- Joins a jack's ram rod to the round bar that it pushes down on, and keeps the two together when the jack is lifted or tipped.
- Datum: the bar's centre, heights along the rod.
- Bar: 28 mm across, 60 mm long between side plates, with 6 mm weld fillets round its ends that leave 48 mm free; it turns in the foot as the jack opens.
- Rod: 34.92 mm across, shoulder at 28 mm. Below it is a spigot 19.92 mm across and 13 mm long, with a 5 mm cross hole at 21 mm.
- Valve block: its flat underside, with a 35 mm hole for the rod, comes down to 28 mm. There the foot must stop the jack's downward travel.
- Floor: 30 mm below the bar's centre at the lowest point, with the foot tilted 5°.
- Load: 78 kN, pushing.
- Wet and gritty. 1,500 a year.

Since the load only pushes, the foot can sit astride the bar and needs a light keeper below. It is turned from C45 bar, 46 mm across, then milled with a round-ended slot 28.2 mm wide. The slot's roof bears on the bar over about 900 mm², or 87 MPa. Two legs, 8.9 mm thick, reach 23 mm below the bar's centre, which clears the floor by about 5 mm when tilted.

The rod's spigot enters a 20 mm bore, and its shoulder presses on the top face. That face is 42 mm across inside its chamfer, so a ring 3.5 mm wide is left round the block's 35 mm hole to act as the lower stop.

Two 5 mm cross holes take spring pins. One holds the spigot. The other passes under the bar with 0.5 mm to spare, so it carries no load while the jack lifts. Paint protects the outside.

The part in FreeCAD (millimetres):

```python
"""Rod foot. Straddles the thrust bar; one spring pin holds it on the rod, a second passes under the bar."""

import FreeCAD as App
import Part
from FreeCAD import Vector

THRUST_D = 28
ROD_SPIGOT = (20, 13)
SHOE_D, SHOE_TOP, SHOE_BASE, SHOE_PINS, SHOE_SLOT = 46, 28, -23, (21, -17), THRUST_D + 0.2

finished = True

height = SHOE_TOP - SHOE_BASE
shoe = Part.makeCylinder(SHOE_D / 2, height, Vector(0, 0, SHOE_BASE))
for z, size in ((SHOE_BASE, 1), (SHOE_TOP, 2)):
    rim = [e for e in shoe.Edges if abs(e.CenterOfMass.z - z) < 0.01]
    shoe = shoe.makeChamfer(size, rim)
shoe = shoe.cut(Part.makeCylinder(ROD_SPIGOT[0] / 2, height + 2, Vector(0, 0, SHOE_BASE - 1)))

if finished:
    r = SHOE_SLOT / 2
    spring = THRUST_D / 2 - r  # height at which the round top of the slot begins
    bottom = SHOE_BASE - 1
    left = Vector(-r, -SHOE_D, spring)
    right = Vector(r, -SHOE_D, spring)
    arch = Part.Arc(left, Vector(0, -SHOE_D, THRUST_D / 2), right).toShape()
    legs = Part.makePolygon([right, Vector(r, -SHOE_D, bottom), Vector(-r, -SHOE_D, bottom), left])
    slot = Part.Face(Part.Wire([arch] + legs.Edges)).extrude(Vector(0, 2 * SHOE_D, 0))
    pins = [
        Part.makeCylinder(2.5, 2 * SHOE_D, Vector(-SHOE_D, 0, z), Vector(1, 0, 0))
        for z in SHOE_PINS
    ]
    shoe = shoe.cut([slot] + pins)

result = shoe.removeSplitter()
Part.show(result)
```
